- Rear upright in the frame of a guided cart, two per cart, 200 a year.
- Heights count from its foot; its top is at 720 mm.
- Rails 30 mm high butt against three of its faces. Their middles lie at 15, 195, 330, 610 and 705 mm on the inner face, at 195, 610 and 705 on the front, and at 255 and 705 on the rear.
- The frame's common corner brackets hold them: 30 mm wide, one M6 screw on the post's middle line, 19 mm from the rail's face. Rails must be adjustable in height while the frame is squared.
- On one side of the cart the front face also carries two door hinges, 50 mm high, with their middles at 292.5 and 512.5 mm and M4 screws on the post's middle line.
- A 2 mm cover sheet with a 9 mm hole on the post's axis is to be held down on the top end.
- Up to 1 kN presses down when the whole payload stands over this corner.
- Indoors, handled with oily gloves; the outer face is in view. A cover strip snaps into its slot and is to lie flush; the strip's face is 10 mm wide and 0.6 mm thick.

Rails arrive on three faces at heights that must stay adjustable, so a 30 x 30 mm profile with a slot in every face suits better than a drilled tube. The M6 screws then clamp anywhere along the post. It is sawn to 720 mm from 6063-T6 bar and powder coated against oily hands.

Strength does not set the section: 1 kN over about 340 mm2 is 3 MPa. The 30 mm width matches rails and brackets.

The cover sheet's 9 mm hole calls for an M8 screw. The profile's core is 6.8 mm, the tapping size for M8, so the top end needs only a tap and no drilling. The thread is 18 mm deep. A 16 mm screw through the 2 mm sheet uses 14 mm of it, and the rest is run-out. The thread is masked during coating.

The part in FreeCAD (millimetres):

```python
"""Rear post, upright along z. The origin lies on its axis at half its length, 360 mm above the foot; HEIGHT and POST_FOOT count from the ground."""

import FreeCAD as App
import Part
from FreeCAD import Vector

P = 30
SLOT, LIP, SLOT_ROOM, SLOT_SIDE, SLOT_DEPTH = 8.2, 2.1, 16.6, 4.9, 9
REBATE_W, REBATE = 10.2, 0.6  # takes the cover strip flush
CORE, VOID, VOID_AT, EDGE_R = 6.8, 4.2, 11.6, 2  # the core takes M8
HEIGHT = 750
POST_FOOT = 30
END_THREAD = 16


def grid(a, b, about=(0, 0)):
    return [(about[0] + i * a / 2, about[1] + k * b / 2) for i in (-1, 1) for k in (-1, 1)]


def mirrored(half):
    return [*half, *[(-u, v) for u, v in reversed(half)]]


SLOT_OUTLINE = mirrored([(SLOT_ROOM / 2 - SLOT_DEPTH + SLOT_SIDE, -SLOT_DEPTH), (SLOT_ROOM / 2, -SLOT_SIDE), (SLOT_ROOM / 2, -LIP), (SLOT / 2, -LIP), (SLOT / 2, -REBATE), (REBATE_W / 2, -REBATE), (REBATE_W / 2, 0)])

length = HEIGHT - POST_FOOT
bottom, top = -length / 2, length / 2

post = Part.makeBox(P, P, length, Vector(-P / 2, -P / 2, bottom))
post = post.makeFillet(EDGE_R, [e for e in post.Edges if e.Length > 2 * P])

points = [Vector(u, P / 2 + v, bottom) for u, v in SLOT_OUTLINE]
slot = Part.Face(Part.makePolygon(points + points[:1])).extrude(Vector(0, 0, length))

cuts = [slot.rotated(Vector(0, 0, 0), Vector(0, 0, 1), angle) for angle in (0, 90, 180, 270)]
for x, y in grid(2 * VOID_AT, 2 * VOID_AT):
    cuts.append(Part.makeCylinder(VOID / 2, length, Vector(x, y, bottom)))
cuts.append(Part.makeCylinder(CORE / 2, length, Vector(0, 0, bottom)))
for tool in cuts:
    post = post.cut(tool)

depth = END_THREAD + 2
post = post.cut(Part.makeCylinder(4, depth, Vector(0, 0, top - depth)))  # M8 for the cover sheet

result = post.removeSplitter()
Part.show(result)
```
